Resist and acetone run down a spin coater's spindle. This ring must throw them clear of the gap where the spindle enters the case, also when no chuck is fitted.

Heights in mm from the spindle's shoulder, on its axis:

- Seat: 13 diameter, above a 14 mm shoulder; the chuck's hub begins at +3.5.
- Fixed lip round the spindle: 17 inside, 19.5 outside, top at −1.5. Outside it the surface lies at −4.
- A ring nut with a 26.9 mm bore lifts off over this part.
- Speed 8,500 rpm; the spindle may reach about 60 °C here.
- It goes on and comes off by hand, without tools, and mustn't mark the ground spindle.
- 500 a year.

The ring has to hold by its own grip, come off by hand and bear acetone. PTFE does all three and is turned from bar.

The bore is 12.8 on a 13 mm seat, 0.2 tight. PTFE grows more than steel: 13 × 1.2 × 10⁻⁴ × 40 K is about 0.06 mm, so grip remains at 60 °C. A small bevel opens the bore to 13.2, so it starts easily.

The roof falls outward from 3 to 1.5 mm, below the chuck's hub. A rim 1.5 thick hangs 2.5 below the seat, which is 1 mm lower than the top of the fixed lip. Drips therefore leave outside the lip. Gaps to the lip are 1.5 mm above and at the side, and 1.5 mm remains under the rim.

The outside diameter is 25.5, so the nut's 26.9 bore passes with 0.7 a side.

The model, in OpenSCAD:

```openscad
// Slinger. Grips the spindle and roofs the gap round it, also with the chuck off: what runs down the spindle drips outside the collar's lip.

$fn = 96;

SPINDLE_D = 14;
COLLAR_LIP_D = 19.5;
// PTFE creeps, and grows away from the warm spindle
SLINGER_SEAT_D = 13;
SLINGER_GRIP = 0.2;
SLINGER_LEAD = 0.2;
SLINGER_GAP = 1.5;
SLINGER_WALL = 1.5;
SLINGER_H = 3;
SLINGER_DROP = 2.5;
SLINGER_D = COLLAR_LIP_D + 2 * (SLINGER_GAP + SLINGER_WALL);

// The two corners of a chamfer where diameter d meets the face at z: on the face, then on the diameter.
function bevel(d, z, across, along) = [[d / 2 + across, z], [d / 2, z + along]];

SLINGER_BORE = SLINGER_SEAT_D - SLINGER_GRIP;
SLINGER_ROOF = [[SPINDLE_D / 2, SLINGER_H], [SLINGER_D / 2, SLINGER_WALL]];
SLINGER_INSIDE = concat(
    [[SLINGER_D / 2 - SLINGER_WALL, -SLINGER_DROP], [SLINGER_D / 2 - SLINGER_WALL, 0]],
    bevel(SLINGER_BORE, 0, SLINGER_LEAD, 2 * SLINGER_LEAD),
    [[SLINGER_BORE / 2, SLINGER_H]]
);

module slinger() {
    rotate_extrude()
        polygon(concat(SLINGER_INSIDE, SLINGER_ROOF, [[SLINGER_D / 2, -SLINGER_DROP]]));
}

slinger();
```
